A vacuum tool leans a window by turning its lower mast about a level 30 mm pin. A pair of these parts hangs the mast on that pin and takes the push of an upright air cylinder, 14.1 kN for the pair. With the tilt pin as datum, the cylinder's 30 mm pin is 215 mm toward the operator and 93 mm below. The mast is a steel hollow section, 100 mm wide, that starts 58 mm below the datum and reaches 80 mm toward the operator; the parts lie against its two sides. The need is 300 a year.

All the force lies in one upright plane, so each lever is a flat plate, laser cut from 10 mm S355 and welded to the side of the mast. It reaches down to 136 mm below the tilt pin, which gives 78 mm of overlap with the mast.

The edge runs 38 mm round the tilt pin and 42 mm round the cylinder's pin. On top it dips in a 30 mm hollow between them. There, 100 mm toward the operator, the plate is still 99 mm high: 7.05 kN × 115 mm / 16,300 mm³ = 50 MPa. The cylinder's pin presses its hole by 7,050 / (30 × 10) = 24 MPa.

Both holes are reamed in line through the pair after welding, as either pin would bind in levers that the weld had pulled askew. Cut at their finished 30 mm, they would leave the reamer nothing to cut, so the laser cuts them at 29 mm, 0.5 mm a side under size.

The part in CadQuery (millimetres):

```python
"""Tilt lever. About the tilt axis; x points at the operator."""

import math
import cadquery as cq

PIN_D = 30
REAMING = 1  # left in the holes' diameter, and reamed out in line through the welded pair
TILT_PIN = (-215, -93)
LEVER_T = 10


def lobes(*circles):
    """The outline of a belt laid anticlockwise round circles (x, y, radius); a negative radius is a hollow, 0 a corner."""
    runs = []
    for (x0, y0, r0), (x1, y1, r1) in zip(circles, circles[1:] + circles[:1]):
        heading = math.atan2(y1 - y0, x1 - x0) - math.asin((r1 - r0) / math.hypot(x1 - x0, y1 - y0))
        right = cq.Vector(math.sin(heading), -math.cos(heading))
        runs.append((cq.Vector(x0, y0) + right * r0, cq.Vector(x1, y1) + right * r1))
    start = runs[0][0]
    outline = cq.Workplane("XY").moveTo(start.x, start.y)
    for (_, end), (onward, _) in zip(runs, runs[1:] + runs[:1]):
        outline = outline.lineTo(end.x, end.y)
        if (onward - end).Length > 1e-6:
            outline = outline.tangentArcPoint(onward, relative=False)
    return outline.close()


pin = (-TILT_PIN[0], TILT_PIN[1])
result = (
    lobes((0, 0, 38), (24, -124, 12), (*pin, 42), (110, -8, -30))
    .extrude(LEVER_T)
    .faces(">Z")
    .workplane(origin=(0, 0, 0))
    .pushPoints([(0, 0), pin])
    .hole(PIN_D - REAMING)
)
```
